We need the iron core of the rotor for a 1.5 kW two-pole induction motor that drives a water pump.

- Stator: 66 mm bore, 90 mm long, with 24 evenly spaced slots. The core lies level with it at both ends. Flux in the air gap peaks at 0.68 T.
- Shaft: magnetic steel with a 26.06 mm seat. The core is shrunk onto it and must pass on 5 N·m.
- Conductors: aluminium is cast straight into the core afterwards, about 950 mm² in total section, joined by a ring at each end. No metal may run out at the rim.
- Running: about 2,830 rpm for hours, starting smoothly from any position.
- Volume: 10,000 a year.

Alternating flux would heat a solid core, so this one is a stack of 0.5 mm electrical steel sheets, stamped and interlocked. Stamping also suits 180 sheets a rotor at 10,000 rotors a year.

The outside is ground to 65.2 mm, which leaves a 0.4 mm air gap. A wider gap would draw more magnetising current.

Eighteen slots hold about 53 mm² of aluminium each. They widen outward so that the teeth between them stay about 4.4 mm wide. The flux there is 0.68 × 11.4/4.4 = 1.8 T, near the steel's useful limit. A 0.8 mm bridge closes each slot at the rim and keeps the molten aluminium in.

The slots twist by 15° over the length. That is one stator slot, 360/24, so the rotor has no position where its teeth lock to the stator's.

Only 6 mm of iron lies inside the slots, too little for two-pole flux, and the magnetic shaft carries the rest. The 26 mm bore is 0.06 mm under the shaft for the shrink fit.

The model, in FreeCAD:

```python
"""Rotor stack."""

import math

import FreeCAD as App
import Part
from FreeCAD import Vector

CORE_BORE = 26
STATOR_BORE_R = 33
STACK_L = 90
AIR_GAP = 0.4
BARS = 18
BAR_IN = 19
BAR_OUT = 31.8
SKEW = 15


def outline(*corners):
    points = [Vector(x, y, 0) for x, y, r in corners]
    arcs = []
    for i, (x, y, r) in enumerate(corners):
        p = points[i]
        back = (points[i - 1] - p).normalize()
        ahead = (points[(i + 1) % len(points)] - p).normalize()
        half = back.getAngle(ahead) / 2
        inward = (back + ahead).normalize()
        reach = r / math.tan(half)
        middle = p + inward * (r / math.sin(half) - r)
        arcs.append((p + back * reach, middle, p + ahead * reach))

    edges = []
    for i, (start, middle, end) in enumerate(arcs):
        edges.append(Part.Arc(start, middle, end).toShape())
        edges.append(Part.makeLine(end, arcs[(i + 1) % len(arcs)][0]))
    return Part.Wire(edges)


def ring(bore, outside, length):
    return Part.makeCylinder(outside / 2, length).cut(Part.makeCylinder(bore / 2, length))


def rotor_bars():
    slot = outline((BAR_IN, -1.15, 1.3), (BAR_OUT, -3.3, 2.5), (BAR_OUT, 3.3, 2.5), (BAR_IN, 1.15, 1.3))  # leaves parallel teeth
    spine = Part.Wire([Part.makeLine(Vector(0, 0, 0), Vector(0, 0, STACK_L))])
    helix = Part.Wire(Part.makeHelix(STACK_L * 360 / SKEW, STACK_L, 1).Edges)
    sweep = Part.BRepOffsetAPI.MakePipeShell(spine)
    sweep.setAuxiliarySpine(helix, True, 0)
    sweep.add(slot)
    sweep.build()
    sweep.makeSolid()
    bar = sweep.shape()
    return [bar.rotated(Vector(0, 0, 0), Vector(0, 0, 1), k * 360 / BARS) for k in range(BARS)]


stock = 0

# ground true and balanced on its shaft
stack = ring(CORE_BORE, 2 * (STATOR_BORE_R - AIR_GAP + stock), STACK_L)
stack = stack.cut(rotor_bars())

result = stack
Part.show(result)
```
